- Fixed half of the hinge on which a drone's rotor arm folds 90° down.
- Datum: the arm tube's axis, directly above the fold pivot; x outward, z up.
- Hub plates: faces at z = −25 and 21, ending at x = −9. Each has holes for four M3 × 8 screws at x = −17 and −37, y = ±19.
- Arm sleeve: 35 mm wide, with a 1 mm bush flange on each side; its flat end stands at x = −5.85 when level, with its top edge at z = 17.5.
- Pivot pin: 5 mm, at z = −19. Its 8 mm head must reach the near flange; a key on the head reaches 7.5 mm inward from the pin's axis. A screw at the far end draws the pin tight.
- Catch: a hardened 5 m6 × 45 dowel at x = 0, z = 23, for a 12 mm hook.
- Leads pass along the axis through a 24 mm bore.
- Loads: 44 N m upward from thrust; 52 N m downward on landing, held by the dowel.
- Room: 48 mm wide, the canopy's notch for the arm; back to x = −50.
- 300 a year, outdoors.

Thrust should end on solid metal, not on the latch. The floor between the cheeks, at x = −6, is therefore the stop face, backed by a 6 mm wall: 44 N m over the 36.5 mm from pin to contact is 1.2 kN.

The cheeks are 4.2 and 4.5 mm thick. A keyed slot goes right through the near one, so the pin's head slides in, can't turn and bears on the bush. The far cheek has a plain 5 mm bore, and the pin's screw pulls it onto the other flange. The dowel's holes are 0.02 mm under size for a press fit.

Behind the stop, two 8 mm side walls hold the M3 threads. Landing's 52 N m over 46 mm is 1.13 kN per plate, or 0.28 kN per screw, which 6061 threads carry. The walls have large windows between the screws' ends.

The block is machined from five sides: the near side, the front, the back, and the top and bottom for their threads. The keyed slot, the pivot bore and the dowel's two holes are cut in one set-up, so the pins run true. The lead bore's edges are chamfered to spare the cables.

The model, in CadQuery:

```python
"""Hinge block."""

import cadquery as cq

COLLAR_D = 35  # everything that grips the tube
LEAD_IN = 0.5
PIN_LEAD_IN = 0.3
PIVOT_Z, PIVOT_D, KNUCKLE_R = -19, 5, 6
BLOCK_BACK, BLOCK_W, BLOCK_TOP, BLOCK_WALL, BLOCK_FRONT = -45, 46, 21, 8, 6
BLOCK_BOTTOM = PIVOT_Z - KNUCKLE_R
PIVOT_HEAD = (8, 6.5)
PIVOT_KEY, KEY_SLOT_DEPTH = (3.5, 4.5), 5.2  # the key on the pin's head: how far it stands out
PIVOT_FLANGE = (11, 1)
BLOCK_WINDOW = (-41, -12, -18, 14)
BLOCK_SCREWS = [(x, y) for x in (-17, -37) for y in (-19, 19)]
CHEEKS = (-COLLAR_D / 2 - PIVOT_FLANGE[1] - 0.3, COLLAR_D / 2 + PIVOT_FLANGE[1])  # the pivot pin draws the sleeve against the second
CABLE_BORE = 24
CUTTER_R = 5.5
LATCH_Z = 23
CATCH_PIN, DOWEL_GRIP = 5, 0.02  # the dowels' holes are reamed under size
TOP_FILLET = 1.5


def window(x0, x1, y0, y1, plane="XY"):
    """A rectangle between two corners."""
    return cq.Workplane(plane).center((x0 + x1) / 2, (y0 + y1) / 2).rect(abs(x1 - x0), abs(y1 - y0))


block = (
    cq.Workplane("XZ")
    .moveTo(BLOCK_BACK, BLOCK_BOTTOM)
    .lineTo(0, BLOCK_BOTTOM)
    .tangentArcPoint((KNUCKLE_R, PIVOT_Z), relative=False)
    .lineTo(KNUCKLE_R, LATCH_Z)
    .tangentArcPoint((0, LATCH_Z + KNUCKLE_R), relative=False)
    .lineTo(-KNUCKLE_R + TOP_FILLET, LATCH_Z + KNUCKLE_R)
    .tangentArcPoint((-KNUCKLE_R, LATCH_Z + KNUCKLE_R - TOP_FILLET), relative=False)
    .lineTo(-KNUCKLE_R, BLOCK_TOP)
    .lineTo(BLOCK_BACK, BLOCK_TOP)
    .close()
    .moveTo(0, PIVOT_Z)
    .circle(PIVOT_D / 2)
    .extrude(BLOCK_W / 2, both=True)
)
block = block.cut(window(*BLOCK_WINDOW, plane="XZ").extrude(BLOCK_W, both=True).edges("|Y").fillet(CUTTER_R))

side = cq.Workplane("XZ", origin=(0, -BLOCK_W / 2, 0))
catch_d = CATCH_PIN - DOWEL_GRIP
block = block.copyWorkplane(side).pushPoints([(0, LATCH_Z)]).cskHole(catch_d, catch_d + 2 * PIN_LEAD_IN, 90)

# takes the pivot pin's head with its key
head_r = PIVOT_HEAD[0] / 2
block = block.cut(
    side.center(-PIVOT_KEY[0] / 2, PIVOT_Z)
    .slot2D(PIVOT_KEY[0] + PIVOT_HEAD[0], PIVOT_HEAD[0])
    .extrude(-KEY_SLOT_DEPTH)
)
block = block.edges(
    cq.selectors.BoxSelector(
        (-PIVOT_KEY[0] - head_r - 0.5, -BLOCK_W / 2 - 0.1, PIVOT_Z - head_r - 0.5),
        (head_r + 0.5, -BLOCK_W / 2 + 0.1, PIVOT_Z + head_r + 0.5),
        boundingbox=True,
    )
).chamfer(PIN_LEAD_IN)

# between the cheeks; its floor is the stop face
block = block.cut(window(-KNUCKLE_R, 2 * KNUCKLE_R, *CHEEKS).extrude(40, both=True))
block = block.cut(
    window(BLOCK_BACK - 1, -KNUCKLE_R - BLOCK_FRONT, BLOCK_WALL - BLOCK_W / 2, BLOCK_W / 2 - BLOCK_WALL)
    .extrude(40, both=True)
)

block = block.cut(cq.Workplane("YZ").circle(CABLE_BORE / 2).extrude(20, both=True))
block = (
    block.edges("%CIRCLE")
    .filter(lambda e: abs(e.radius() - CABLE_BORE / 2) < 0.01)
    .chamfer(LEAD_IN)
)
block = block.cut(cq.Workplane("XY").pushPoints(BLOCK_SCREWS).circle(1.5).extrude(30, both=True))

result = block
```
